This is the fixed inner ring of a car's tapered roller wheel bearing. Heights are from its back face.

- Spindle: 34.988 mm seat, 3.5 mm fillet, 45.5 mm shoulder against the back face. Ring width is 16.764 mm by standard.
- Rolling set: 23 rollers, 11 mm long, 5.83 mm across at the lower end and 5.21 mm at the upper, with 0.5 mm edge radii. Their inner sides lie at 12.3° to the axis and aim at a point on it 105.22 mm up. Large ends are 104.31 mm from that point, spherical, radius 93.9 mm.
- Worst roller load: 8.65 kN, plus 480 N toward its large end, which this ring must stop.
- The ring enters the caged rollers from below. Their upper ends then yield 0.9 mm outward, later only 0.3 mm; the ring must stay locked in.
- The cage has a 43 mm bore at the top and must not be touched.
- Grease, -40 to 120 °C; 500,000 a year.

The rollers set the raceway: 12.3°, long enough to carry their full 10 mm straight sides. Contact pressure calls for 100Cr6, turned from seamless tube, hardened and ground.

A 48.5 mm thrust rib takes the 480 N. Its face rises at 12.8°, so the spherical ends touch about 1.1 mm above the raceway, mid-face. The undercut in its corner lets the wheel finish both faces; a slanted turning tool cuts it soft, with a 0.2 mm root.

The small rib is 41.4 mm. Rollers must move out 0.72 mm to pass it: possible with 0.9 mm of yield, impossible with 0.3 mm. It clears the cage's bore by 0.8 mm a side. A relief 0.15 mm deep beside it frees the wheel's corner and still leaves a 2.2 mm wall.

The 3.6 mm bore radius clears the spindle fillet, and the back face bears from 42.2 mm out to the shoulder's 45.5 mm. A 0.8 mm chamfer at the front takes the sharp edge off the bore.

CAD program (CadQuery, mm):

```python
"""Cone. The inner ring, on its back face."""

from math import asin, cos, degrees, radians, sin, sqrt, tan
import cadquery as cq

BORE = 34.988
WIDTH, WIDTH_OVER = 15.875, 0.2  # back face to back face with the cup seated
CONE_W = 16.764
CUP_W = 11.938
CUP_ANGLE = 15.5  # the series' contact angle (e = 0.42), on which its loose cups and cones interchange
CONE_ANGLE = 12.3
CUP_BORE = 49.5  # the raceway at the back face
ROLLER_L = 11
TILT = (CUP_ANGLE + CONE_ANGLE) / 2
TAPER = (CUP_ANGLE - CONE_ANGLE) / 2
CUP_Z = WIDTH + WIDTH_OVER / 2 - CUP_W  # the seated cup's front face above the cone's back face, in the middle of the width's band
APEX = CUP_Z + CUP_W + CUP_BORE / 2 / tan(radians(CUP_ANGLE))
MIDDLE = (APEX - CUP_Z - CUP_W / 2) / cos(radians(CUP_ANGLE))  # from the apex to the middle of the cup's raceway, and of the rollers
LARGE_END, SMALL_END = MIDDLE + ROLLER_L / 2, MIDDLE - ROLLER_L / 2
ROLLER_D = 2 * LARGE_END * tan(radians(TAPER))  # at the large end
ROLLER_EDGE = 0.5
END_SPHERE = 0.9 * LARGE_END  # radius of the end that slides on the thrust rib
SMALL_RIB_D = 41.4
THRUST_RIB_D = 48.5
RIB_CONTACT = 1.1  # a roller's end bears so far above the raceway, in the middle of the thrust rib's face
RIB_ANGLE = TILT - degrees(asin((ROLLER_D / 2 - RIB_CONTACT) / END_SPHERE))
RIB_GAP = 0.55  # the rollers run clear of the small rib
RIB_EDGE = 0.3
RELIEF_R, RELIEF_DEPTH = 0.5, 0.15  # the grinding relief at the small rib
UNDERCUT_R, UNDERCUT_ANGLE = 0.2, 35  # in the thrust rib's corner, it frees both the raceway and the rib's face for grinding
SPINDLE_RADIUS = 3.6  # clears a spindle fillet of 3.5
BORE_CHAMFER = 0.8


def ray(angle, distance):
    """Radius and height of the point so far along a line from the apex."""
    return distance * sin(radians(angle)), APEX - distance * cos(radians(angle))


def level(angle, z, out=0):
    """Radius and height of the point at z on such a line, or on a parallel `out` outside it."""
    return (APEX - z) * tan(radians(angle)) + out / cos(radians(angle)), z


def slope(start, angle, radius):
    """The point at that radius on a line that rises outward through `start`."""
    return radius, start[1] + tan(radians(angle)) * (radius - start[0])


def corners(*points):
    """Picks the circular edges that run through these points of the section."""
    return lambda edge: edge.geomType() == "CIRCLE" and any(
        abs(edge.radius() - r) < 1e-3 and abs(edge.Center().z - z) < 1e-3 for r, z in points
    )


RACEWAY_START = ray(CONE_ANGLE, LARGE_END - ROLLER_EDGE)
SMALL_RIB_Z = ray(CONE_ANGLE, SMALL_END)[1] + RIB_GAP
RELIEF = level(CONE_ANGLE, SMALL_RIB_Z - RELIEF_R, RELIEF_R - RELIEF_DEPTH)
RIB_CORNER = ray(CONE_ANGLE, LARGE_END)
RIB_FOOT, RIB_TIP = (slope(RIB_CORNER, RIB_ANGLE, radius) for radius in (RIB_CORNER[0] + RIB_CONTACT / 2, THRUST_RIB_D / 2))
UNDERCUT = slope(RIB_FOOT, UNDERCUT_ANGLE, RACEWAY_START[0])

# the relief's arc leaves the raceway here and is deepest there
cone_sin, cone_cos = sin(radians(CONE_ANGLE)), cos(radians(CONE_ANGLE))
half_chord = sqrt(RELIEF_R**2 - (RELIEF_R - RELIEF_DEPTH) ** 2)
relief_start = level(CONE_ANGLE, RELIEF[1] - (RELIEF_R - RELIEF_DEPTH) * cone_sin - half_chord * cone_cos)
relief_bottom = (RELIEF[0] - RELIEF_R * cone_cos, RELIEF[1] - RELIEF_R * cone_sin)

back, front = (THRUST_RIB_D / 2, 0), (SMALL_RIB_D / 2, CONE_W)
cone = (
    cq.Workplane("XZ")
    .moveTo(BORE / 2, 0)
    .lineTo(*back)
    .lineTo(*RIB_TIP)
    .lineTo(*RIB_FOOT)
    .lineTo(*UNDERCUT)
    .lineTo(*RACEWAY_START)
    .lineTo(*relief_start)
    .threePointArc(relief_bottom, (RELIEF[0], SMALL_RIB_Z))
    .lineTo(SMALL_RIB_D / 2, SMALL_RIB_Z)
    .lineTo(*front)
    .lineTo(BORE / 2, CONE_W)
    .close()
    .revolve(360, (0, 0, 0), (0, 1, 0))
)
cone = cone.edges().filter(corners(UNDERCUT)).fillet(UNDERCUT_R)
cone = cone.edges().filter(corners((BORE / 2, 0))).fillet(SPINDLE_RADIUS)
cone = cone.edges().filter(corners(back, RIB_TIP, front)).fillet(RIB_EDGE)
cone = cone.edges().filter(corners((BORE / 2, CONE_W))).chamfer(BORE_CHAMFER)

result = cone
```
